- Locks a dividing head's spindle at one of 24 positions by sliding into a disc on the spindle.
- Datum: the disc's rear face. The pin runs parallel to the spindle, 62 mm from its axis.
- Disc holes: 7 mm at the mouth, narrowing 1:5 over 7.5 mm. There must be no play once seated.
- Guide: an 8 mm reamed bore in the housing, from 1 mm to 39 mm behind the disc.
- Drive: a 4 mm crank pin on a hand knob enters from the side, its end 1.5 mm short of the pin's axis. It moves from 32 mm to 24.5 mm behind the disc, and swings up to 4 mm sideways on the way.
- Withdrawn, the pin must lie wholly inside the housing.
- Worst load: 60 Nm at the spindle with its clamp open, 60 / 0.062 = 968 N sideways.
- Some coolant gets in. Quantity: 400 a year.

A straight pin needs clearance to enter, and that clearance would show at the work. The tip is therefore tapered 1:5 like the holes, and stops about 6 mm deep with its flanks tight.

The taper starts at the full 7.98 mm diameter and is 10.9 mm long, down to 5.8 mm. Seated, the full diameter ends 5 mm behind the disc, so the side load acts about 8 mm beyond it: 968 N x 0.008 m bends the pin with about 155 MPa. Alloy steel 42CrMo4, turned from bar, stands that with ample margin.

The body has 0.02 mm of play in its bore, which the taper does not take up. Seated, 25.6 mm of the body lies in the guide and the load acts 8 mm beyond, so the pin can rock by 0.02 x (1 + 2 x 8 / 25.6) = 0.03 mm at the disc. The seat in the disc is free of play, but the spindle is not until its clamp is closed. The clamp holds it wherever it stands within that 0.03 mm, which would show as an error between positions: before cutting, turn the spindle against the pin, always the same way, and close the clamp with it held there. At 36.5 mm long overall, the withdrawn pin has its tip 0.5 mm inside the housing and its tail 1 mm off the bore's end.

The slot for the crank pin is 4.1 mm wide, for little slack. It runs right across, since that pin swings sideways, and leaves 0.5 mm beyond its end.

The model, in CadQuery:

```python
"""Direct pin.

The origin is on the pin's axis, in the middle of the crank pin's slot: 32 mm behind the disc's rear face when withdrawn.
+z points to the disc, +x to the knob. DIRECT_X and DIAL_BACK count along the spindle from a point 94 mm behind that face.
"""

from math import cos, radians
import cadquery as cq

SLIP = 0.02  # play of a located fit
DIRECT_X = 66
DIRECT_THROW = 4
DIAL_BACK = 94
DIRECT_MOUTH, DIRECT_TAPER = 7, 1 / 5  # the pin seats in these tapers without play
DIRECT_SWING = 150
DIRECT_STROKE, DIRECT_TIP, DIRECT_SLOT = DIRECT_THROW * (1 - cos(radians(DIRECT_SWING))), 30.5, (4.1, 3)
DIRECT_TIP_D = DIRECT_MOUTH - DIRECT_TAPER * (DIRECT_X - DIRECT_THROW + DIRECT_TIP + DIRECT_STROKE - DIAL_BACK)
DIRECT_PIN = [(7.4, -6), (8 - SLIP, -5.7), (8 - SLIP, DIRECT_TIP - (8 - SLIP - DIRECT_TIP_D) / DIRECT_TAPER), (DIRECT_TIP_D, DIRECT_TIP)]


def turned(outside):
    """Revolves an outline (diameter, z) about z."""
    points = [(0, outside[0][1]), *((d / 2, z) for d, z in outside), (0, outside[-1][1])]
    return cq.Workplane("XZ").polyline(points).close().revolve(360, (0, 0), (0, 1))


slot = cq.Workplane("XY").box(2 * DIRECT_SLOT[1], 10, DIRECT_SLOT[0]).translate((4, 0, 0))
pin = turned(DIRECT_PIN).cut(slot)

result = pin
```
